Inside a swinging thigh's hub, two ball bearings run on one turning shaft. Something must keep their inner rings apart while the shaft's end screw clamps them.

- Bearings: 12 × 28 × 8 mm; the inner ring is 17.1 mm over its shoulder.
- The hub's lips hold the outer rings 13 mm apart, and no clamping force may cross the balls.
- Between the bearings the hub's bore is 25.4 mm.
- The shaft is 12 mm with a 0.4 mm chamfer on its end. It is pushed through by hand after both bearings are in, when the part can no longer be seen or reached.
- Clamping force: up to 6 kN.
- It turns with the shaft at 30 rpm while the hub swings about it.
- 20 a year.

The hazard is blind assembly: a plain narrow tube would drop to the bottom of the hub and stop the shaft. So the body is 25 mm in diameter, only 0.2 mm short of the hub's bore all round. However it lies, its 12.1 mm bore stays within reach of the shaft's 0.4 mm chamfer.

A body that wide would rub on the outer rings. Each end is therefore turned down to a neck of 14.8 mm, 1 mm long, which touches the inner ring only.

The length over both necks is 13 mm, the same as between the hub's lips, so clamping does not load the balls. That size matters most, and the part is faced to length after parting off.

The neck's end, inside its chamfer, has 48 mm² of face. The bearing ring's bore has a rounded corner of 0.3 mm, so the two touch only from 12.6 to 14.4 mm in diameter, on 38 mm²; 6 kN gives 157 MPa. Free-cutting steel bears that and turns cleanly from bar.

The model, in build123d:

```python
"""Hip sleeve. Stands between the inner rings in the thigh's hub, whose bore keeps it in the way of the shaft."""

from collections import namedtuple
from build123d import *

PRESS = 0.02  # interference of a pressed pin
LEAD_IN = 0.4
BEARINGS = {  # bore, outside, width, diameter of the inner ring
    "630/8": (8, 22, 11, 12.5), "625": (5, 16, 5, 8.5), "686": (6, 13, 5, 8.2), "688": (8, 16, 5, 10.6),
    "6801": (12, 21, 5, 14.9), "6802": (15, 24, 5, 17.9), "6901": (12, 24, 6, 15.8), "6001": (12, 28, 8, 17.1),
}
Bush = namedtuple("Bush", "bore outside length flange_d flange_t")
KNEE_BUSH = Bush(12, 14, 7, 20, 1)
BEAM = 35
Y_BEAM = 308
Y_BEAM_OUT = Y_BEAM + BEAM
MOTOR_PLATE_T = 6
Y_MOTOR_PLATE = Y_BEAM_OUT - MOTOR_PLATE_T
OUTPUT_L = 35
SPROCKET_L = 15
Y_HUB = Y_MOTOR_PLATE + OUTPUT_L - 2 * SPROCKET_L
SHIM_D = 10
SHIM_T = 0.5
SPACER_D = 14.8
SPACER_L = 3
NECK_L = 1
SLEEVE_D = 25
UPPER_T = 12
BAR_T = 10
Y_UPPER = 310
Y_LOWER = Y_UPPER + UPPER_T
THIGH_HUB_L = 29
CAM_T = 12
CAM_HUB_T = 15
CAM_BOSS_H = (CAM_HUB_T - CAM_T) / 2
Y_CAM = 301  # its hub
Y_TRACK = Y_CAM + CAM_BOSS_H
PULLEY_W = 5
Y_PULLEY = 290
KNEE_PLAY = 0.1
SLEEVE_PROUD = 0.5
KNEE_TONGUE_T = BAR_T - 2 * KNEE_BUSH.flange_t - KNEE_PLAY
Y_KNEE_TONGUE = Y_LOWER + BAR_T - KNEE_TONGUE_T
Y_SHANK = Y_KNEE_TONGUE - (BAR_T - KNEE_TONGUE_T) / 2
Y_ROLLER = Y_TRACK + (CAM_T - BEARINGS["630/8"][2]) / 2
COLLAR_L = 3
BUSH_D = 10
ANKLE_TONGUE_T = 5.2


class Turned(BasePartObject):
    """A half section (radius, z) revolved about z."""

    def __init__(self, section, mode=Mode.ADD):
        face = Face(Wire.make_polygon([(r, 0, z) for r, z in section]))
        super().__init__(Solid.revolve(face, 360, Axis.Z), mode=mode)


def contour(steps, edge=LEAD_IN):
    """The outside of a turned piece from its steps (diameter, length), with the ends and larger shoulders chamfered."""
    points, z = [], 0
    for k, (d, length) in enumerate(steps):
        before, after = steps[k - 1][0] if k else 0, steps[k + 1][0] if k + 1 < len(steps) else 0
        r = d / 2
        points += [(r - edge, z), (r, z + edge)] if d - before > 3 * edge > 0 else [(r, z)]
        z += length
        points += [(r, z - edge), (r - edge, z)] if d - after > 3 * edge > 0 else [(r, z)]
    return points


def section(steps, bore=0, edge=LEAD_IN):
    points = contour(steps, edge)
    return [(bore / 2, 0), *points, (bore / 2, points[-1][1])]


NECK = (SPACER_D, NECK_L)
HIP_SLEEVE_STEPS = [NECK, (SLEEVE_D, THIGH_HUB_L - 2 * BEARINGS["6001"][2] - 2 * NECK_L), NECK]
KNEE_JOURNAL = (KNEE_BUSH.bore - PRESS, KNEE_BUSH.length + SLEEVE_PROUD)
Y_KNEE_SLEEVE = Y_KNEE_TONGUE - KNEE_JOURNAL[1]
SPACERS = {  # outside, bore, length; each touches the inner ring of its bearing only
    "shaft": (SPACER_D, 12.1, SPACER_L),
    "cam": (17.5, 14.1, Y_HUB - Y_LOWER - BAR_T),
    "roller": (12.4, 8.1, Y_SHANK - Y_ROLLER - BEARINGS["630/8"][2]),
    "knee": (SHIM_D, 8.1, Y_KNEE_SLEEVE - Y_PULLEY - PULLEY_W),
    "eye": (8.4, 5.1, Y_TRACK - Y_PULLEY - PULLEY_W),
    "collar": (SHIM_D, 8.1, COLLAR_L),
    "bush": (BUSH_D + 2 * PRESS, 8.1, ANKLE_TONGUE_T + 2 * SHIM_T),
}
SPACER_EDGE = 0.2

with BuildPart() as part:
    Turned(section(HIP_SLEEVE_STEPS, SPACERS["shaft"][1], SPACER_EDGE))

result = part.part
```
